The encoder at the back of a servo motor needs a removable, splash-tight cover that also carries the signal lead's outlet. z = 0 is the joint; z rises toward the closed end, and +X faces the outlet.
- Spigot to fit over: 51.97 mm across, 3.5 mm high, with a 1 mm O-ring.
- Fixing: four M3 screws on a 31.5 mm radius at 32° and every 90°.
- Other screw heads to clear: same radius, at 58° and every 90°, 5.6 mm across, 3 mm high.
- Encoder and its coiled cores: a cylinder 49 mm across, up to z = 27.6.
- Outlet gasket: 24.4 mm across by 19.4 mm along, lying flat 29.2 mm from the axis, centred at z = 15.5; M3 screws at y = ±9.2, 5 mm deep; gasket collar 10.2 mm across at z = 17.5.
- Room: 62 mm square, 45 mm long, corners open for M5 screws.
- Quantity: 60,000 a year.

I make this a die-cast A380 cup. Metal shields the encoder and sheds heat, and the die gives the fins and notches without machining.

The bore is 52 mm over the first 4 mm, machined to slide over the spigot and its O-ring. Above that the cast inside narrows gently for draft and ends at z = 28.7, about 1 mm beyond the cores. With a 2.8 mm end wall the cap is 31.5 mm long.

The body is round, about 55 mm across, which keeps the corners open. A 4 mm foot spreads out to take the screws. Notches through the foot clear the neighbouring heads, so the cap comes off without touching those screws.

One side carries a pad, milled flat at 29.2 mm, with the 10.2 mm hole and two tapped holes. The pad leaves nearly 6 mm of metal at the threads. Both tapped holes run through to the inside, and the gasket is open round their screws, so these must go in with thread locker, which seals the threads against splashes. The other three sides have five shallow fins each, which add surface and stay inside the square.

CAD program (CadQuery, mm):

```python
"""Encoder cap."""

from math import atan2, cos, degrees, hypot, radians, sin, tan
import cadquery as cq

FRAME = 60
HALF = FRAME / 2
RECESS, RECESS_R, EDGE_R = 10, 5, 1.2          # corner recesses, which clear the mounting screws
STOCK, DRAFT, LEAD_IN = 0.5, 1.5, 0.4          # machining stock and outside draft of the castings; chamfers
M3 = 3
M3_CLEAR = 3.4
TIE_R, BODY_ANGLE, CAP_ANGLE = 31.5, 58, 32    # four body screws and four cap screws, each set like a pinwheel
NOTCH_R = 3.7
FLANGE_T = 6.5
HOUSING_L = 72.5
SHIELD_Z = FLANGE_T + HOUSING_L
SHIELD_T = 4
CAP_Z, CAP_L, CAP_FOOT = SHIELD_Z + SHIELD_T, 31.5, 4
CAP_D, CAP_ROOT_D, CAP_EDGE = 55, 56, 1.5
CAP_SEAT, CAP_SEAT_H, CAP_WALL = 52, 4, 2.8
FINS, FIN_PITCH, FIN_FLANK, FIN_ROOT = 5, 5, 12, 24
FIN_ROWS = [(CAP_FOOT, 29.8, 1.5), (25.8, 29.2, 1.0), (27, 28.4, 0.8)]  # along the cap, crest's height, crest's width
FIN_SIDES = (90, 180, 270)
PAD_X, PAD_W, PAD_END = 29.2, 24.6, 27.5
PAD_HOLE_Z, PAD_HOLE_D = 17.5, 10.2
SIGNAL = dict(z=98.5, screws=[(0, -9.2), (0, 9.2)])


def polar(r, angle):
    return r * cos(radians(angle)), r * sin(radians(angle))


def ring_of(r, count, start=0):
    return [polar(r, start + k * 360 / count) for k in range(count)]


def turn_by(point, angle):
    """A corner (x, y and its radius, if any) turned about the origin."""
    x, y, *rest = point
    return (*polar(hypot(x, y), degrees(atan2(y, x)) + angle), *rest)


def shape(points, z=0):
    """A polygon; corners with a third number are rounded."""
    sketch = cq.Sketch().polygon([p[:2] for p in points + points[:1]])
    for x, y, *radius in points:
        if radius:
            corner = cq.selectors.NearestToPointSelector((x, y, 0))
            sketch = sketch.reset().vertices(corner).fillet(radius[0])
    return sketch.reset().moved(cq.Location((0, 0, z)))


def revolved(points):
    return cq.Workplane("XZ").placeSketch(shape(points)).revolve(360, (0, 0, 0), (0, 1, 0))


def drafted(points, z, height, angle):
    """A prism whose walls lean in by angle; points run anticlockwise."""
    inset, top = height * tan(radians(angle)), []
    for before, (x, y, *radius), after in zip(points[-1:] + points, points, points[1:] + points[:1]):
        a = (cq.Vector(x, y) - cq.Vector(*before[:2])).normalized()
        b = (cq.Vector(*after[:2]) - cq.Vector(x, y)).normalized()
        corner = cq.Vector(x, y) + cq.Vector(-a.y - b.y, a.x + b.x) * (inset / (1 + a.dot(b)))
        top.append((corner.x, corner.y, *[r - inset if a.cross(b).z > 0 else r + inset for r in radius]))
    return cq.Workplane("XY").placeSketch(shape(points, z), shape(top, z + height)).loft(ruled=True)


BODY_SCREWS, CAP_SCREWS = ring_of(TIE_R, 4, BODY_ANGLE), ring_of(TIE_R, 4, CAP_ANGLE)
FLAT = HALF - RECESS
PROFILE = [turn_by(p, 90 * k) for k in range(4) for p in ((HALF, FLAT, EDGE_R), (FLAT, FLAT, RECESS_R), (FLAT, HALF, EDGE_R))]
OUTSIDE = FRAME * 0.72                         # a radius beyond the foot's corners


def notch(radius):
    """Room for the head of a body screw, open to the flat."""
    x, y = BODY_SCREWS[0]
    height = CAP_FOOT + STOCK
    low = radius - height * tan(radians(DRAFT))
    return (
        cq.Workplane("XY", origin=(x, y + RECESS / 2, -STOCK))
        .slot2D(RECESS + 2 * low, 2 * low, 90)
        .workplane(offset=height)
        .slot2D(RECESS + 2 * radius, 2 * radius, 90)
        .loft(ruled=True)
    )


CAP_BORE = [(CAP_SEAT / 2 + LEAD_IN, 0), (CAP_SEAT / 2, 1.5 * LEAD_IN), (CAP_SEAT / 2, CAP_SEAT_H)]
CAP_ROOM = [(0, -STOCK), (CAP_SEAT / 2 - 0.4, -STOCK), (CAP_D / 2 - CAP_WALL + 0.05, CAP_L - CAP_WALL, 1.5), (0, CAP_L - CAP_WALL)]
PAD_START = CAP_FOOT + 0.6
SIGNAL_SCREWS = [(y, SIGNAL["z"] + x - CAP_Z) for x, y in SIGNAL["screws"]]


def fin_section(z, crest, width):
    spread = (crest - FIN_ROOT) * tan(radians(FIN_FLANK))
    return shape([(FIN_ROOT, -width / 2 - spread), (crest, -width / 2, 0.4), (crest, width / 2, 0.4), (FIN_ROOT, width / 2 + spread)], z)


def cap_casting():
    part = drafted(PROFILE, -STOCK, CAP_FOOT + STOCK, DRAFT)
    head_room = notch(NOTCH_R + 0.2)
    for k in range(4):
        part = part.cut(head_room.rotate((0, 0, 0), (0, 0, 1), 90 * k))
    part = part.union(revolved([(0, -STOCK), (CAP_ROOT_D / 2, -STOCK), (CAP_D / 2, CAP_L, CAP_EDGE), (0, CAP_L)]))

    fin = cq.Workplane("XY").placeSketch(*[fin_section(*row) for row in FIN_ROWS]).loft(ruled=True)
    for side in FIN_SIDES:
        for k in range(FINS):
            y = (k - (FINS - 1) / 2) * FIN_PITCH
            part = part.union(fin.translate((0, y, 0)).rotate((0, 0, 0), (0, 0, 1), side))

    crest, side = PAD_X + STOCK + 0.1, PAD_W / 2 + 0.4
    pad = drafted([(FLAT, -side), (crest, -side, 0.8), (crest, side, 0.8), (FLAT, side)], CAP_FOOT, PAD_END - CAP_FOOT, 0.8)
    return part.union(pad).cut(revolved(CAP_ROOM))


pad_cut = cq.Workplane("XY", origin=(PAD_X, 0, PAD_START)).box(RECESS, FRAME, CAP_L, centered=(False, True, False))
pad_hole = cq.Workplane("YZ", origin=(PAD_X, 0, 0)).center(0, PAD_HOLE_Z).circle(PAD_HOLE_D / 2).extrude(-RECESS)
signal_holes = cq.Workplane("YZ", origin=(PAD_X, 0, 0)).pushPoints(SIGNAL_SCREWS).circle(M3 / 2).extrude(-RECESS)
cap_holes = cq.Workplane("XY", origin=(0, 0, -1)).pushPoints(CAP_SCREWS).circle(M3_CLEAR / 2).extrude(CAP_FOOT + 2)

result = (
    cap_casting()
    .cut(revolved([(0, -1), (OUTSIDE, -1), (OUTSIDE, 0), *CAP_BORE, (0, CAP_SEAT_H)]))
    .cut(pad_cut)
    .cut(pad_hole)
    .cut(signal_holes)
    .cut(cap_holes)
)
```
